A crossbar between a spraying drone's front legs carries two radars. This part is one half of the clamp that joins bar and leg; a matching half closes it. Both tubes are 20 mm in diameter and their axes lie in the parting plane, at 79.7° to each other. The bar's end stops 13 mm from the leg's axis. The other half brings two 2.9 mm thread-forming screws, which reach 6 mm past the parting plane. They stand 16.2 mm from the leg's axis on the bar's side, 19.4 mm up and 13.6 mm down the leg from the point where the axes cross. Bar, bracket and radars weigh about 0.35 kg, and landings reach 3 g. The full aircraft weighs 38 kg and stands on four legs, which lean outward by 11°. The joint must not slip or turn in spray and vibration. 1,000 a year.

The radars' load is only 0.35 x 3 x 9.81 = 10 N, shared by two clamps. But the bar also ties the legs. A full landing puts 38 x 3 x 9.81 / 4 = 280 N on each leg, and 280 x sin 11° = 53 N of it pushes the foot outward. The foot lies about 250 mm below the leg's socket and the bar 80 mm, so the bar can be pulled with about 53 x 250 / 80 = 170 N. Stiffness and grip therefore matter more than strength. About three quarters of the screws' force lands on the bar; with a friction of 0.2 on its two seats, each screw must keep 170 / (2 x 0.2 x 0.75 x 2) = 280 N. Nylon creeps, so a pull test on clamps that have relaxed must still confirm this. I mould the half in PA6-GF30; machining two crossing seats at 79.7° would cost far more per piece.

It is half a tee: a shell 26 mm across and 46 mm long on the leg, with a branch reaching 30 mm from the leg's axis. The branch grips the last 17 mm of the bar. Walls are about 3 mm, so most of the part cools evenly. Between screw hole and tube the bosses are 5 mm thick and may sink a little; the tubes bear mainly on the crowns of their seats, so this does no harm.

The inner face stands 0.3 mm back from the parting plane. The screws therefore close on the tubes before the two halves can meet, and the clamp keeps its grip.

Two bosses of 9.5 mm sit in the corners between leg and bar, close to both tubes. Their 2.4 mm holes let the screws form their own threads, which saves inserts and nuts. The open half has no undercuts and draws straight from the mould. The three flat ends of shell and branch are 13 mm high, and square ones would drag along the mould. They therefore have 1° of draft, which takes 0.2 mm off each end at the crown.

CAD program (build123d, mm):

```python
"""Tee saddle."""

import math
from build123d import *

SIDES = (-1, 1)
SKID_D = 20
SKID_Y = 169
SKID_LEAN = 11
LEG_RAKE = 20.5
FOOT_D = 36
TEE_R = 13
TEE_L = 46
TEE_BRANCH = 30
TEE_GAP = 0.6
TEE_BOSS_H = 7
X = Vector(1, 0, 0)
Y = Vector(0, 1, 0)


def sin(angle):
    return math.sin(math.radians(angle))


def cos(angle):
    return math.cos(math.radians(angle))


def tan(angle):
    return math.tan(math.radians(angle))


def point(place, *p):
    return (place * Pos(*p)).position


def way(place, v):
    return point(place, v) - place.position


def skid_at(sy):
    """x along the aircraft, y up the skid's leaning plane."""
    return Plane((0, sy * SKID_Y, FOOT_D / 2), x_dir=X, z_dir=X.cross(Vector(0, -sy * sin(SKID_LEAN), cos(SKID_LEAN)))).location


def leg_way(sx):
    return Vector(-sx * sin(LEG_RAKE), cos(LEG_RAKE))


TEE_ANGLE = way(skid_at(1), leg_way(-1)).get_angle(-Y)


def rod(d, a, b, d2=None):
    a, b = Vector(a), Vector(b)
    plane = Plane(a, z_dir=b - a)
    return Solid.make_cone(d / 2, d2 / 2, (b - a).length, plane) if d2 else Solid.make_cylinder(d / 2, (b - a).length, plane)


def post(d, x, y, z0, z1, draft=0):
    """An upright rod that narrows from z0 to z1 by its draft."""
    return rod(d, (x, y, z0), (x, y, z1), d - 2 * abs(z1 - z0) * tan(draft) if draft else None)


TEE_WAY = Vector(sin(TEE_ANGLE), cos(TEE_ANGLE))
TEE_SCREWS = [TEE_WAY * 16.5 + Y * s * 16.5 for s in SIDES]


def tee_half(screw_d):
    """The leg runs along y, the crossbar toward +x; z = 0 is the plane of both axes."""
    with BuildPart() as half:
        add([rod(2 * TEE_R, Y * -TEE_L, Y * TEE_L), rod(2 * TEE_R - 0.6, (0, 0, 0), TEE_WAY * TEE_L)])
        for end in (Y * TEE_L / 2, Y * -TEE_L / 2, TEE_WAY * TEE_BRANCH):  # the flat ends lean in toward the crown by 1 degree of draft
            split(bisect_by=Plane(end, z_dir=end.normalized() + Vector(0, 0, tan(1))), keep=Keep.BOTTOM)
        add([post(9.5, p.X, p.Y, 0, TEE_BOSS_H, 1) for p in TEE_SCREWS])
        split(bisect_by=Plane.XY.offset(TEE_GAP / 2))
        add([rod(SKID_D, Y * -TEE_L, Y * TEE_L), rod(SKID_D - 0.02, (0, 0, 0), TEE_WAY * TEE_L)], mode=Mode.SUBTRACT)
        add([post(screw_d, p.X, p.Y, -1, TEE_R) for p in TEE_SCREWS], mode=Mode.SUBTRACT)
    return half.part


with BuildPart() as saddle:
    add(tee_half(2.4))
    mirror(about=Plane.XY, mode=Mode.REPLACE)

result = saddle.part
```
